We need the right half of the body's tail end for a small UAV, where a single tube leaves for the tail. X is aft from the nose, Y right, Z up.

It starts at a glued seam at X 514 and ends at X 650. Its left twin meets it at Y 0. At the front it still includes the wing root's trailing edge, which reaches Y 154 at X 525.

The tube is 16 across and runs along X at Y 0, Z 2. A collar closes the end: its spigot, 20 across and 10 long, enters from X 650. Dowels 2 × 8 cross the front seam at Y 24, Z 12 and Y 20, Z -25, and one crosses the centre seam near the belly at X 560.

Tail loads press the collar sideways with about 40 N. Warm air from the electronics ahead must get out here, clear of the grass on landing.

The 40 N from the collar has to enter a thin shell, so the last 10 mm are solid and bored to 20.2 for the spigot. Over 20 × 10 mm the pressure is only 0.2 MPa. Ahead of that the skin is 1.0 thick.

It is printed in carbon-filled PLA, standing on the 1.2 bulkhead at the front seam. The tube passes the bulkhead in a 16.3 hole with a chamfered mouth.

Two 12 mm holes in the bulkhead let the warm air through, and it leaves by a 26 × 8 slot in the lower skin at X 540, where the belly has risen toward the tail. Without the holes the slot would serve only this cell.

A flange 2.4 thick and 8 high along the belly gives the centre seam a real glue face and takes its dowel. The front dowels have 6 mm bosses.

CAD program (build123d, mm):

```python
"""Pod tail right."""

import math
from functools import cache
from build123d import *

POD_WALL = 1.0  # two wide beads, since the pod takes the landing
RIB = 1.2  # ribs and bulkheads
EDGE = 1.0  # trailing edges end three beads thick
GLUE = 0.1  # bond line
LEAD_IN = 0.5  # chamfer at the mouth of a bore and the end of a tube
TUBE_PLAY = 0.2  # on a bore's diameter
SLIDE_PLAY = 0.3  # on the bores that a spar slides through
PIN_D, PIN_L = 2, 8  # ISO 2338 dowels between glued sections
INSERT_D = 4
PILOT = 1.6
FAR = 2000
E205 = {1: (0.159, 0.266, 0.198, 0.167, 0.156), -1: (-0.099, -0.042, -0.063, -0.020, -0.061)}
E205_CREST = {1: 0.32, -1: 0.18}
WRAP, STEPS = 2.7, 16  # a section runs from -WRAP, under the trailing edge, round the nose to WRAP
ROOT_Y, ROOT_LE, ROOT_TE = 156, 285, 525
TIP_Y, TIP_LE, TIP_TE = 604, 315, 482
ROOT_RIB = 2
POD_HALF = ROOT_Y - ROOT_RIB
SPAR_Z = 5.5
MAIN_SPAR = (350, 10, 800)  # station, diameter, length
REAR_SPAR = (420, 8, 600)
SPIGOT_WALL, SPIGOT_L = 1.2, 1.75  # round each spar, where it locates a root rib
ROOT_PLUG_AT = (391, 7)  # between the spars; it mates as the wing slides home
ROOT_BOSS = (7, 9)
DSUB_BACK = (10.7, 27.5, 4.5)
DSUB_SCREWS = (-16.65, 16.65)
DSUB_FLOAT = 0.4  # each half floats so far on its bushes, more than the spars' play, so that only the spars carry the wing
POD_FRONT = ((0, 0), (20, 0), (80, 54), (69, 117), (76, 219), (72, 270), (138, 282), (POD_HALF, ROOT_LE))  # Bezier poles (Y, X)
POD_BACK = ((0, 673), (16, 673), (10, 623), (43, 566), (76, 540), (117, 533), (POD_HALF, ROOT_TE))
POD_ROWS = (0, 11.5, 20.5, 30.5, 40.5, 49.5, 57.5, 63.5, 68.5, 73, 77.5, 83, 90.5, 100, 111.5, 125, 139.5, POD_HALF)
SPINE = {1: (300, 32), -1: (290, -83)}  # highest and lowest point of the centre section
NOSE_Z, BOOM_Z = -28, 2
BLEND_Y, BLEND_POWER = 80, 2.8  # how the body fades into the wing root
TAIL_CONE = (36, {1: 96, -1: 70})  # width of the swell that carries the collar, and the factors that scale its height above and below
NOSE_END, RING_T = 81, 2
POD_SEAMS = (NOSE_END + RING_T, 192, 309, 385, 514, 650)
KEEL_T, KEEL_H, KEEL_PINS = 2.4, 8, (140, 345, 560)
INNER_RIB_Y = 86
SKIN_PINS = ((54, 1), (34, -1))  # in the body's seam at X 192, ahead of this part, against the skin: Y, upper or lower side
FRAME_PINS = ((POD_SEAMS[2], 38, -63), (POD_SEAMS[2], 70, 18), (POD_SEAMS[3], 85, -14), (POD_SEAMS[3], 150.5, -1.5),
              (POD_SEAMS[4], 24, 12), (POD_SEAMS[4], 20, -25))
PIN_BOSS = 6
FORMER_T = 5
TRAY_Z = -54
TRAY_HALF = 39
TRAY_ENDS = (92, 438)
FRONT_HATCH = ((103, 0), (105, 14), (111, 26), (122, 36), (137, 41), (175, 46), (220, 49.5), (256, 51), (271, 49), (282, 41), (288.5, 28), (290, 14), (290, 0))
REAR_HATCH = ((332, 0), (332, 14), (332.5, 28), (337, 41), (347, 49), (362, 51), (400, 48.5), (440, 42), (468, 36), (483, 29), (492, 20), (496.5, 10), (498, 0))
HATCH_SEAMS = {FRONT_HATCH: 198, REAR_HATCH: 411}
HATCH_T = 1.6
HATCH_PULL = 55  # a hatch lifts at this slope, away from its tongue
LEDGE_W, LEDGE_T = 5, 2
LATCH_STATIONS = (311, 453)
LATCH_L = 48
LATCH_W = 19
LATCH_H = 9
LATCH_PROUD = 0.8
NOSE_SCREWS = [(side * y, z) for y, z in ((18, -2), (27, -48)) for side in (1, -1)]  # (Y, Z)
RING_BOSS, RING_PLAY = 2 * INSERT_D, (1.0, 0.4)  # round the upper and the lower bosses, which locate the ring
BOOM_D = 16
SOCKET_FLANGE = (32, 26, 2.4)  # a rim on the bulkhead centres and clocks it
COLLAR_SPIGOT = (20, 10)
CUT, KEEP = Mode.SUBTRACT, Mode.INTERSECT


def bernstein(weights, t):
    n = len(weights) - 1
    return sum(w * math.comb(n, i) * t**i * (1 - t) ** (n - i) for i, w in enumerate(weights))


def last_where(holds, low, high):
    for _ in range(36):
        middle = (low + high) / 2
        low, high = (middle, high) if holds(middle) else (low, middle)
    return low


def mix(a, b, share):
    return a + (b - a) * share


@cache
def station(poles, y):
    """Where a plan outline crosses y."""
    ys, xs = zip(*poles)
    return bernstein(xs, last_where(lambda t: bernstein(ys, t) < abs(y), 0, 1))


def ordinate(weights, f):
    return math.sqrt(f) * (1 - f) * bernstein(weights, f)


def fraction(k):
    return (1 - math.cos(k)) / (1 - math.cos(WRAP))


def foil_point(foil, front, back, y, k, z=0.0, full=1.0):
    side, f = (1 if k > 0 else -1), min(fraction(k), 1)
    return Vector(mix(front, back, f), y, z + full * (back - front) * ordinate(foil[side], f) + side * f * EDGE / 2)


def wing_point(y, k):
    share = (y - ROOT_Y) / (TIP_Y - ROOT_Y)
    return foil_point(E205, mix(ROOT_LE, TIP_LE, share), mix(ROOT_TE, TIP_TE, share), y, k)


def pod_point(y, k):
    """Each section is the wing root's aerofoil blended with the body's side view, by its share of the body."""
    side, share = (1 if k > 0 else -1), math.exp(-((abs(y) / BLEND_Y) ** BLEND_POWER))
    front, back, chord = station(POD_FRONT, y), station(POD_BACK, y), ROOT_TE - ROOT_LE
    x, crest = mix(front, back, fraction(k)), E205_CREST[side]
    height = ordinate(E205[side], crest)
    crest_x, crest_z = mix(ROOT_LE + chord * crest, SPINE[side][0], share), mix(chord * height, SPINE[side][1], share)
    if x < crest_x:
        f = (x - front) / (crest_x - front)
        full = mix(ordinate(E205[side], f * crest) / height, math.sqrt(f * (2 - f)), share)
        return Vector(x, y, mix(NOSE_Z * share, crest_z, full))
    f = min((x - crest_x) / (back - crest_x), 1)
    full = mix(ordinate(E205[side], mix(crest, 1, f)) / height, (1 - f * f) * (1 - 0.5 * f * f), share)
    swell = TAIL_CONE[1][side] * math.exp(-((y / TAIL_CONE[0]) ** 2)) * f**5 * (math.sqrt(1.01 - f) - 0.1)
    return Vector(x, y, mix(BOOM_Z * share + side * EDGE / 2, crest_z, full) + side * swell)


def outward(point, y, k):
    return (point(y, k + 0.01) - point(y, k - 0.01)).cross(point(y + 0.1, k) - point(y - 0.1, k)).normalized()


def skin_row(point, y, wall, flat=True):
    """The section at y, drawn in by a wall."""
    last = last_where(lambda k: (point(y, k) - point(y, -k)).length > 2 * wall + 1.5, 1.5, WRAP) if wall else WRAP
    points = [point(y, k) - outward(point, y, k) * wall for k in (last * i / STEPS for i in range(-STEPS, STEPS + 1))]
    if flat:
        points = [Vector(p.X, y, p.Z) for p in points]
    return Wire([Edge.make_spline(points, parameters=list(range(len(points)))), Edge.make_line(points[-1], points[0])])


@cache
def skin(point, rows, wall=0.0):
    """The solid lofted through the sections at rows; with a wall, the room inside it."""
    return Solid.make_loft([skin_row(point, y, wall, y in (rows[0], rows[-1])) for y in rows])


def pod_skin(wall=0.0):
    return skin(pod_point, tuple(-y for y in POD_ROWS[:0:-1]) + POD_ROWS, wall)


def on_skin(point, x, y, side=1):
    """The plane that touches a skin's upper or lower side at (x, y), with its x aft."""
    k = side * last_where(lambda k: point(y, side * k).X < x, 0, WRAP)
    return Plane(point(y, k), (point(y, k + side * 0.01) - point(y, k - side * 0.01)).normalized(), outward(point, y, k))


def block(xs=(-FAR, FAR), ys=(-FAR, FAR), zs=(-FAR, FAR)):
    (x0, x1), (y0, y1), (z0, z1) = sorted(xs), sorted(ys), sorted(zs)
    return Solid.make_box(x1 - x0, y1 - y0, z1 - z0, Plane((x0, y0, z0)))


def rod(start, way, d, length):
    return Solid.make_cylinder(d / 2, length, Plane(start, z_dir=way))


def taper(start, way, d, end_d):
    """A cone of 45 degrees, which closes a bore without support."""
    return Solid.make_cone(d / 2, end_d / 2, (d - end_d) / 2, Plane(start, z_dir=way))


def lead_in(mouth, way, d, size=LEAD_IN):
    """The chamfer at the mouth of a bore that runs along way."""
    return taper(Vector(mouth) - Vector(way) * 0.2, way, d + 2 * size + 0.4, d - 0.4)


def about(middle, width):
    return middle - width / 2, middle + width / 2


def side_view(y):
    """Sketches (X, Z) at y; it extrudes inboard."""
    return Plane.XZ.offset(-y)


def front_view(x):
    """Sketches (Y, Z) at x; it extrudes aft."""
    return Plane.YZ.offset(x)


def profile(*corners, radius=0.0):
    with BuildSketch() as shape:
        area = sum(a[0] * b[1] - a[1] * b[0] for a, b in zip(corners, corners[1:] + corners[:1]))
        Polygon(*(corners if area > 0 else corners[::-1]), align=None)
        if radius:
            fillet(shape.vertices(), radius)
    return shape.sketch


def both_sides(*half):
    return (*half, *((-y, z) for y, z in reversed(half)))


ROOT_SOCKET = Plane((ROOT_PLUG_AT[0], POD_HALF, ROOT_PLUG_AT[1]), (0, 0, 1), (0, 1, 0)).location  # on the stub's end; x up, y aft
SEAM_PINS = [*((POD_SEAMS[1], p.Y, p.Z) for p in (on_skin(pod_point, POD_SEAMS[1], *at).offset(0.2 - PIN_BOSS / 2 - POD_WALL / 2).origin for at in SKIN_PINS)), *FRAME_PINS]
LATCHES = [Plane(top.offset(LATCH_PROUD).origin, (0, 1, 0), (top.z_dir.X, 0, top.z_dir.Z)).location
           for top in (on_skin(wing_point, x, ROOT_Y) for x in LATCH_STATIONS)]
PULLS = {outline: Vector(way * math.cos(math.radians(HATCH_PULL)), 0, math.sin(math.radians(HATCH_PULL))) for outline, way in ((FRONT_HATCH, 1), (REAR_HATCH, -1))}


def hatch_prism(outline, inset, slanted=False):
    """The room above a hatch's outline, made smaller by inset; slanted, it leans the way the hatch lifts."""
    ring = Edge.make_spline([Vector(x, y) for x, y in (*outline, *((x, -y) for x, y in outline[-2:0:-1]))], periodic=True)
    points = [ring @ (i / 48) + (ring % (i / 48)).cross(Vector(0, 0, 1)) * inset for i in range(25)]
    rise = PULLS[outline] / PULLS[outline].Z if slanted else Vector(0, 0, 1)
    if slanted:
        points = [p - Vector(rise.X, 0) * on_skin(pod_point, p.X, p.Y).origin.Z for p in points]
    points += [Vector(p.X, -p.Y) for p in points[-2:0:-1]]
    return Solid.extrude(Face(Wire([Edge.make_spline(points, periodic=True)])), rise * 50)


@cache
def over_skin(outline, inset, depth):
    """All over a hatch's outline, down to depth under the skin."""
    with BuildPart() as cap:
        add(hatch_prism(outline, inset))
        add(Pos(0, 0, -depth) * pod_skin(), mode=CUT)
    return cap.part


def latch_pocket(floor=0.0):
    return block(about(0, LATCH_L + 2 * GLUE), about(0, LATCH_W + 2 * GLUE), (-LATCH_H - floor, 10))


def latch_pads():
    """The walls round the latch pockets; the rear one reaches the lower skin."""
    pads = []
    for place, depth in zip(LATCHES, (LATCH_H + RIB, 20)):
        half = LATCH_L / 2 + RIB
        with BuildPart() as pad:
            with BuildSketch(Plane.XZ):
                add(profile((-half, 3), (-half, -depth), (half, -depth), (half + depth + 4, 3)))
            extrude(amount=LATCH_W / 2 + RIB, both=True)
        pads.append(place * pad.part)
    return pads


def root_window(place, sizes, span):
    """Room round a root connector's body or flange, in which it floats"""
    with BuildPart() as window:
        with BuildSketch(Plane(place).offset(span[0])):
            RectangleRounded(*(size + 2 * (DSUB_FLOAT + GLUE) for size in sizes[:2]), 1)
        extrude(amount=span[1] - span[0])
    return window.part


def root_pilots(place):
    return [place * rod((0, y, 0.5), (0, 0, -1), PILOT, ROOT_BOSS[1] - 0.5) for y in DSUB_SCREWS]


def spigot_d(spar):
    return spar[1] + SLIDE_PLAY + 2 * SPIGOT_WALL


def spar_spigots(face, way, flare=0.0):
    """A bush round each spar, which stands out of a root face into its rib; in the wing it flares out of the sleeve"""
    with BuildPart() as spigots:
        for spar in (MAIN_SPAR, REAR_SPAR):
            r = spigot_d(spar) / 2
            with BuildSketch(Plane((spar[0], face, SPAR_Z), (0, way, 0), (0, 0, 1))):
                add(profile((-7, 0), (SPIGOT_L, 0), (SPIGOT_L, r - 0.3), (SPIGOT_L - 0.3, r), (-4, r), (-7, r - flare)))
            revolve(axis=Axis((spar[0], face, SPAR_Z), (0, 1, 0)))
    return spigots.part


def spar_lead_ins(face, way):
    return [lead_in((x, face + way * SPIGOT_L, SPAR_Z), (0, -way, 0), d + SLIDE_PLAY, 0.3) for x, d, _ in (MAIN_SPAR, REAR_SPAR)]


def keel():
    """The flange along the belly's seam, with gaps for the formers."""
    first, last = POD_SEAMS[0] - 2, POD_SEAMS[5] - 30
    line = [on_skin(pod_point, mix(first, last, i / 12), 0, -1).offset(-KEEL_H).origin for i in range(13)]
    with BuildPart() as flange:
        with BuildSketch(Plane.XZ):
            with BuildLine():
                top = Spline(*[(p.X, p.Z) for p in line])
                Polyline(top @ 1, (line[-1].X, -100), (line[0].X, -100), top @ 0)
            make_face()
            with Locations((POD_SEAMS[1], 0), (POD_SEAMS[3], 0)):
                Rectangle(FORMER_T + 1, FAR, mode=CUT)
        extrude(amount=KEEL_T, both=True)
    return flange.part


def keel_pins():
    return [on_skin(pod_point, x, 0, -1).offset(-KEEL_H / 2 - 0.4).origin for x in KEEL_PINS]


def pod_frames():
    """Bulkheads, ribs, shelves and bosses of the right half"""
    front, _, shoulder, _, rear, _ = POD_SEAMS
    with BuildPart() as frames:
        with BuildSketch(front_view(front - 2)):
            Rectangle(160, 160)
            with Locations((0, -23)):
                Ellipse(50, 21.5, mode=CUT)
            with Locations(NOSE_SCREWS[0]):
                Circle(RING_BOSS / 2 + 3)
        extrude(amount=2 + RIB)
        with BuildSketch(front_view(shoulder)):
            Rectangle(2 * ROOT_Y, 200)
            add(profile(*both_sides((46, TRAY_Z), (80, -19), (80, 11), (22, 19)), radius=4), mode=CUT)
            with Locations((16, -68)):
                SlotOverall(22, 12, mode=CUT)
            with Locations((107, 3)):
                SlotOverall(32, 12, mode=CUT)
        extrude(amount=RIB, both=True)
        with BuildSketch(front_view(rear)):
            Rectangle(2 * ROOT_Y, 200)
            with Locations((10, -23), (32, -6)):
                Circle(6, mode=CUT)
        extrude(amount=RIB, both=True)
        with BuildSketch(side_view(INNER_RIB_Y)):
            with Locations(((shoulder + rear) / 2, 0)):
                Rectangle(rear - shoulder, 100)
            with Locations((332, 0), (370.5, 0)):
                RectangleRounded(19, 28, 4, mode=CUT)
            with Locations((401, 0), (442, 0), (464, 0)):
                Circle(8, mode=CUT)
        extrude(amount=2 * RIB)
        with BuildSketch(front_view(rear)):  # rim round the boom socket's flange
            with Locations((0, BOOM_Z)):
                RectangleRounded(*(size + 2 * GLUE + 3.2 for size in SOCKET_FLANGE[:2]), 5.7)
                RectangleRounded(*(size + 2 * GLUE for size in SOCKET_FLANGE[:2]), 4.1, mode=CUT)
        extrude(amount=-RIB - SOCKET_FLANGE[2])
        add(block(about(shoulder, 18), about(0, 2 * TRAY_HALF), (TRAY_Z - 1.6, TRAY_Z)))
        add(block((front, TRAY_ENDS[0] + 8), about(0, 36), (TRAY_Z - 1.6, TRAY_Z)))
        add([rod((x - PIN_L / 2 - 1, y, z), (1, 0, 0), PIN_BOSS, PIN_L + 2) for x, y, z in SEAM_PINS])
        add([ROOT_SOCKET * rod((0, y, 0), (0, 0, -1), *ROOT_BOSS) for y in DSUB_SCREWS])
        add(keel())
    return frames.part


@cache
def pod_half():
    """The right half of the pod from nose ring to collar, before it is parted at the seams."""
    first, last = POD_SEAMS[0], POD_SEAMS[5]
    with BuildPart() as room:
        add(pod_skin(POD_WALL))
        add(block((first - 1, last - COLLAR_SPIGOT[1]), (-1, POD_HALF - RIB)), mode=KEEP)
        add(pod_frames(), mode=CUT)
        add(latch_pads(), mode=CUT)
        for outline in HATCH_SEAMS:
            add(over_skin(outline, -3, HATCH_T + LEDGE_T), mode=CUT)
    with BuildPart() as half:
        add(pod_skin())
        add(block((first, last), (0, FAR)), mode=KEEP)
        add(room.part, mode=CUT)
        for outline in HATCH_SEAMS:
            add(hatch_prism(outline, LEDGE_W), mode=CUT)
            add(over_skin(outline, 0, HATCH_T), mode=CUT)
        add(spar_spigots(POD_HALF, 1))
    return half.part


def pod_holes():
    first, last = POD_SEAMS[0], POD_SEAMS[5]
    with BuildPart() as holes:
        add([root_window(ROOT_SOCKET, DSUB_BACK, (-ROOT_BOSS[1] - 1, 1)), *root_pilots(ROOT_SOCKET)])
        add([rod((x, INNER_RIB_Y - 5, SPAR_Z), (0, 1, 0), d + SLIDE_PLAY, ROOT_Y) for x, d, _ in (MAIN_SPAR, REAR_SPAR)])
        add(spar_lead_ins(POD_HALF, 1))
        add([place * latch_pocket() for place in LATCHES])
        add([rod((x - PIN_L / 2 - 0.2, y, z), (1, 0, 0), PIN_D + 2 * GLUE, PIN_L + 0.4) for x, y, z in SEAM_PINS])
        add([rod(p - Vector(0, 3, 0), (0, 1, 0), PIN_D + 2 * GLUE, 6) for p in keel_pins()])
        add([rod((first - 1, y, z), (1, 0, 0), RING_BOSS + play, 8) for (y, z), play in zip(NOSE_SCREWS[::2], RING_PLAY)])
        add(rod((POD_SEAMS[4] - 3, 0, BOOM_Z), (1, 0, 0), BOOM_D + SLIDE_PLAY, 6))
        add(lead_in((POD_SEAMS[4] + RIB, 0, BOOM_Z), (-1, 0, 0), BOOM_D + SLIDE_PLAY, 0.6))
        add(rod((last - COLLAR_SPIGOT[1] - 1, 0, BOOM_Z), (1, 0, 0), COLLAR_SPIGOT[0] + TUBE_PLAY, 20))
        with BuildSketch(on_skin(pod_point, 540, 16, -1)):  # cooling air leaves here
            SlotOverall(26, 8)
        extrude(amount=4, both=True)
    return holes.part


@cache
def pod_section(number):
    with BuildPart() as section:
        add(pod_half())
        add(block(POD_SEAMS[number:number + 2]), mode=KEEP)
        add(pod_holes(), mode=CUT)
    return section.part


result = pod_section(4)
```
